Three tie rods keep the end caps on the pressure case of a 5,000 m seismometer, and this ring spreads their pull over the upper cap. The cap has a flange 280 mm across and 17 mm thick, with a 254 mm body standing up through the ring and the 280 mm tube below. The M12 rods stand at 160 mm radius, at 30°, 150° and 270°. On each, a hexagon nut of 30 mm across flats presses with 2.7 kN on six disc springs (25 x 12.2 mm, 1.64 mm high each when pressed) between two 3 mm washers. The springs must follow when the case shortens by 1.1 mm at depth. A zinc anode, 36 mm across with an M6 screw, hangs from the ring's lower face. The whole seismometer has to float home through sea water, so weight counts; six a year.

The rods need the same pull at every closing, without a torque wrench. So each spring stack sits in a 25.5 mm pocket 15.8 mm deep, just the height of the pressed stack: 6 x 1.64 + 2 x 3 mm. The nut is run down until it meets the ring, and the springs then hold 2.7 kN. At depth the ring sinks away from the nut and the springs follow.

The ring is turned from a rolled 6061-T6 ring, 350 mm outside and 35 mm high, then drilled, pocketed and painted. An 8 mm lip of 256 mm bore bears on the cap's flange, which sits in a 280.6 mm seat; a 2 mm chamfer clears the flange's root. Lower down the bore opens to 288 mm, clear of the painted tube. Outside each pocket only 2.2 mm of wall is left, which will do because the springs push along the rods. A blind M6 thread takes the anode.

The model, in FreeCAD:

```python
"""Upper ring, drawn upside down: its top face lies on z = 0, and z points down the case.
Turned over about the x axis, it stands as fitted, with its rod holes at 30, 150 and 270 degrees."""

import FreeCAD as App
import Part
from FreeCAD import Vector

RING_H, RING_LIP, RING_BORE, RING_SEAT, RING_MOUTH, RING_MOUTH_H = 35, 8, 256, 280.6, 288, 10
LIP_CHAMFER = 2  # clears the cap's fillet
UPPER_RING_D = 350
ROD_R = 160
ROD_ANGLES = (30, 150, 270)
ROD_DISCS, ROD_WASHER, ROD_POCKET = dict(bore=12.2, outside=25, t=1.5, free=2.05, pressed=0.41, count=6), (12.2, 25, 3), 25.5  # DIN 2093 A 25
RING_ANODE_R = 162
PITCH = {2: 0.4, 2.5: 0.45, 3: 0.5, 4: 0.7, 5: 0.8, 6: 1, 8: 1.25, 10: 1.5, 12: 1.75, 16: 2}
CLEAR = {2.5: 2.9, 3: 3.4, 4: 4.5, 5: 5.5, 6: 6.6, 8: 9, 12: 13, 16: 17, 18: 20}
ROD_STACK = ROD_DISCS["count"] * (ROD_DISCS["free"] - ROD_DISCS["pressed"]) + 2 * ROD_WASHER[2]
FLIP = App.Placement(Vector(0, 0, 0), App.Rotation(Vector(1, 0, 0), 180))


def around(radius, angles):
    """Places on a circle, each with its x axis pointing outward."""
    out = App.Placement(Vector(radius, 0, 0), App.Rotation())
    return [App.Placement(Vector(0, 0, 0), App.Rotation(Vector(0, 0, 1), angle)) * out for angle in angles]


def core(d):
    """The tap drill of a metric thread."""
    return round((d - PITCH[d]) * 10 + 0.01) / 10


def core_depth(d, depth):
    return depth + 3 * PITCH[d]


def hole(d, depth):
    """A cylinder from the origin down the z axis."""
    return Part.makeCylinder(d / 2, depth, Vector(0, 0, -depth))


def tapped_hole(d, depth):
    """A blind thread down the local z axis, drilled three pitches deeper."""
    return hole(d, depth).fuse(hole(core(d), core_depth(d, depth)))


def ring_blank(outside):
    """A clamp ring; its lip, from z = 0 up, bears on the cap's flange."""
    r, bore, seat, mouth = outside / 2, RING_BORE / 2, RING_SEAT / 2, RING_MOUTH / 2
    shelf = RING_H - RING_MOUTH_H
    profile = [
        (bore, 0),
        (bore, RING_LIP - LIP_CHAMFER),
        (bore + LIP_CHAMFER, RING_LIP),
        (seat, RING_LIP),
        (seat, shelf - 1),
        (seat + 1, shelf),
        (mouth, shelf),
        (mouth, RING_H),
        (r - 1, RING_H),
        (r, RING_H - 1),
        (r, 1),
        (r - 1, 0),
    ]
    points = [Vector(x, 0, z) for x, z in profile]
    face = Part.Face(Part.makePolygon(points + points[:1]))
    return face.revolve(Vector(0, 0, 0), Vector(0, 0, 1), 360)


ring = ring_blank(UPPER_RING_D)
for place in around(ROD_R, ROD_ANGLES):
    matrix = (FLIP * place).toMatrix()
    ring = ring.cut(hole(CLEAR[12], RING_H).transformed(matrix))
    ring = ring.cut(hole(ROD_POCKET, ROD_STACK).transformed(matrix))
ring = ring.cut(tapped_hole(6, 13).translated(Vector(-RING_ANODE_R, 0, RING_H)))

result = ring
Part.show(result)
```
